Empty packing trays, 120 x 155 x 25 mm and 40 g each, wait in a stack that leans 18.5 degrees to the right. A slide pushes the lowest one out to the left. You design the chute's left half; a right half faces it.

Measure along and across the stack's centre line, from the point on it that is 27 mm above the table, 2 mm over the lowest tray when that lies flat:
- The trays' 120 mm runs left to right, the 155 mm front to back. They must slide freely but not turn.
- Leave the first 20 mm open, so that a tray that still leans gets out.
- Hold at least 14 trays.
- Front and rear foot plates lie against your front and rear outer faces, 80 mm from the centre line, up to 55 mm. A band goes round both halves from 315 to 340 mm.
- Operators drop trays in from above and want to see and free the stack by hand.

Needed: 30 a year.

The trays weigh next to nothing, so guidance sets the shape. A U-shaped channel holds the left side and both left corners of the stack in one piece.

The foot plates fix its outside at 160 mm. With 1.5 mm sheet, the inside is 157 mm for a 155 mm tray: 1 mm at each end, enough to slide and too little to jam by turning. The back of the U stands 62 mm from the centre line, 2 mm off the tray.

The flanges are 46 mm wide and end 17.5 mm short of the centre line. With a like half opposite, a 35 mm slot stays open at front and rear, where the level shows and a finger can free a tray.

It is 398 mm long. Set from 21 to 419 mm, it leaves the way out open and takes 16 trays above the lowest one.

I use 304, laser-cut and folded twice. It needs no paint that trays would scrape off, and it welds to feet and band. The edges are broken, because hands reach in.

The part in build123d (millimetres):

```python
"""Left chute channel. Origin on the stack's centre line, at the channel's lower end: 21 mm along from the brief's zero. z runs up the stack."""

from build123d import *

UP = (0, 0, 1)
CORNER = Align.MIN
TRAY_ROWS, TRAY_PITCH = 10, 15.5
TRAY_L = TRAY_ROWS * TRAY_PITCH
SKIN = 1.5
CHUTE_W = 124
CHUTE_D = TRAY_L + 2
CHUTE_FLANGE = 46
CHUTE_START, CHUTE_ENDS = 21, (419, 461)  # along the chute; a tray that still leans passes under the left wall


def outline(corners):
    """A polygon through (u, v) or (u, v, corner radius)."""
    with BuildSketch() as shape:
        Polygon(*[c[:2] for c in corners], align=None)
        for u, v, r in (c for c in corners if len(c) > 2):
            fillet(shape.vertices().sort_by_distance((u, v, 0))[0], r)
    return shape.sketch


def folded(points, t, r=None):
    """Section of a bent sheet: points run along one face, and the metal lies to their left. A point's third number is its own inside radius."""
    radii, line = [p[2] if len(p) > 2 else r or t for p in points], [Vector(*p[:2]) for p in points]
    runs = [(b - a).normalized() for a, b in zip(line, line[1:])]
    lefts = [Vector(-run.Y, run.X) for run in runs]
    near, far = [tuple(line[0])[:2]], [tuple(line[0] + lefts[0] * t)[:2]]
    for p, r, a, b in zip(line[1:], radii[1:], lefts, lefts[1:]):
        inner, outer = (r + t, r) if a.cross(b).Z > 0 else (r, r + t)
        near.append((p.X, p.Y, inner))
        far.append((*tuple(p + (a + b) * (t / (1 + a.dot(b))))[:2], outer))
    return outline([*near, tuple(line[-1])[:2], tuple(line[-1] + lefts[-1] * t)[:2], *far[::-1]])


def brick(x0, x1, y0, y1, z0, z1, mode=Mode.ADD):
    with Locations((x0, y0, z0)):
        Box(x1 - x0, y1 - y0, z1 - z0, align=CORNER, mode=mode)


side = -1
end = CHUTE_ENDS[0]

x, y = CHUTE_W / 2 + SKIN, CHUTE_D / 2 + SKIN
with BuildPart() as channel:
    extrude(folded([(side * (x - CHUTE_FLANGE), -side * y), (side * x, -side * y), (side * x, side * y), (side * (x - CHUTE_FLANGE), side * y)], SKIN), end - CHUTE_START, dir=UP)
    if side > 0:
        brick(0, 40, -y, 0, 0, 13, Mode.SUBTRACT)  # right half only: lets in a pad that holds the second tray

result = channel.part
```
